One hose brings air to a glove, and five tubes take it on to the digits. Design the chamber that joins them, inside a flat housing on the wrist.

Datum: the chamber's centre, at the level of the tubes' axes, with y toward the fingers. Four finger tubes leave the housing at x ±7, y 18.8 and, fanned out by 18°, at x ±22.3, y 16.7. Hose and thumb tube leave at x 4 and −4, y −17. All are silicone, 4 mm bore and 7 mm outside. A clamp 1.2 mm wide squeezes these last two at y −8.3, since the hose gets tugged.

The housing's floor is 4.2 mm below the datum. Its roof is 4.6 mm above at the ends, and that must include a 1.2 mm lid, which will be welded on to close the top airtight.

Pressure runs from −60 to +80 kPa, with 100 kPa at a fault. 20,000 sets a year, one in each.

Six connections in a space under 9 mm high suggest a long, shallow trough with its barbs in one plane. ABS moulds this well and welds cleanly to a lid of the same material.

The trough is 49 × 6 mm outside and 7.4 mm high: down to the floor, and 3.2 mm above the axes, so the lid ends at 4.4 mm. Walls and floor are 1.2 mm. At 100 kPa a long wall spanning 6.2 mm sees about 2 MPa. The open rim is level all round for the weld.

Finger barbs stand at x ±7 and ±21, nearly in line with their exits, so the inner tubes run straight out and the outer ones turn by only 18°. They are 7 mm long. The two at the wrist are 10 mm, so that the clamp closes between their two crests. Crests of 5.4 mm stretch the 4 mm tube, and the passages are about 2 mm.

The mould parts through the barbs' axes, and a slide on each side carries the pins for the passages.

CAD program (CadQuery, mm):

```python
"""Distributor. One chamber with a barb for the hose and five for the digits"""

import math
import cadquery as cq

TUBE_BORE = 4
INNER_BORE = 3  # a smaller tube, which no barb of this part takes
BARBS = {TUBE_BORE: (4.6, 5.4, 3.9), INNER_BORE: (4, 4.5, 3.4)}  # shank, two crests and tip, for tube of that bore
AIR_BORE = 2.2
BARB_L = 7
HOSE_BARB_L = 10
DRAFT = 1
MANIFOLD_WALL = 1.6
PORT_Z = 5.8
FRONT_BARBS, REAR_BARBS = (-21, -7, 7, 21), (-4, 4)
CHAMBER_L = 49
CHAMBER_W = 6
CHAMBER_TOP = 3.2
CHAMBER_WALL = 1.2


def turned(profile, at, way):
    """A round feature from (radius, length) corners, standing at a point."""
    return (
        cq.Workplane(cq.Plane(origin=at, xDir=way, normal=(0, 0, 1)))
        .polyline([(length, radius) for radius, length in profile])
        .close()
        .revolve(360, (0, 0), (1, 0))
    )


def barb(at, way, length=BARB_L, tube=TUBE_BORE):
    """A hose barb with two crests, whose tube seats at that point."""
    shank, crest, tip = (d / 2 for d in BARBS[tube])
    return turned([(0, -1), (shank, -1), (shank, 0.2 * length), (crest, 0.22 * length), (shank, 0.45 * length),
                   (shank, 0.63 * length), (crest, 0.65 * length), (tip, length), (0, length)], at, way)


def passage(at, way, back, ahead=BARB_L, draft=0, d=AIR_BORE):
    return turned([(0, -back), (d / 2 - (back + ahead) * math.tan(math.radians(draft)), -back), (d / 2, ahead), (0, ahead)], at, way)


def chamber():
    outline = cq.Sketch().rect(CHAMBER_L - 2 * CHAMBER_WALL, CHAMBER_W - 2 * CHAMBER_WALL).vertices().fillet(0.6)
    return (
        cq.Workplane("XY", origin=(0, 0, CHAMBER_TOP))
        .placeSketch(outline)
        .extrude(MANIFOLD_WALL + CHAMBER_WALL - PORT_Z - CHAMBER_TOP, taper=DRAFT)
    )


low = PORT_Z - MANIFOLD_WALL
outline = cq.Sketch().rect(CHAMBER_L, CHAMBER_W).vertices().fillet(1.2)
body = (
    cq.Workplane("XY").placeSketch(outline).extrude(CHAMBER_TOP, taper=DRAFT)
    .union(cq.Workplane("XY").placeSketch(outline).extrude(-low, taper=DRAFT))
)
for side, row, length in ((1, FRONT_BARBS, BARB_L), (-1, REAR_BARBS, HOSE_BARB_L)):
    for x in row:
        at, way = (x, side * CHAMBER_W / 2, 0), (0, side, 0)
        body = body.union(barb(at, way, length)).cut(passage(at, way, 2, length, 0.6))

result = body.cut(chamber())
```
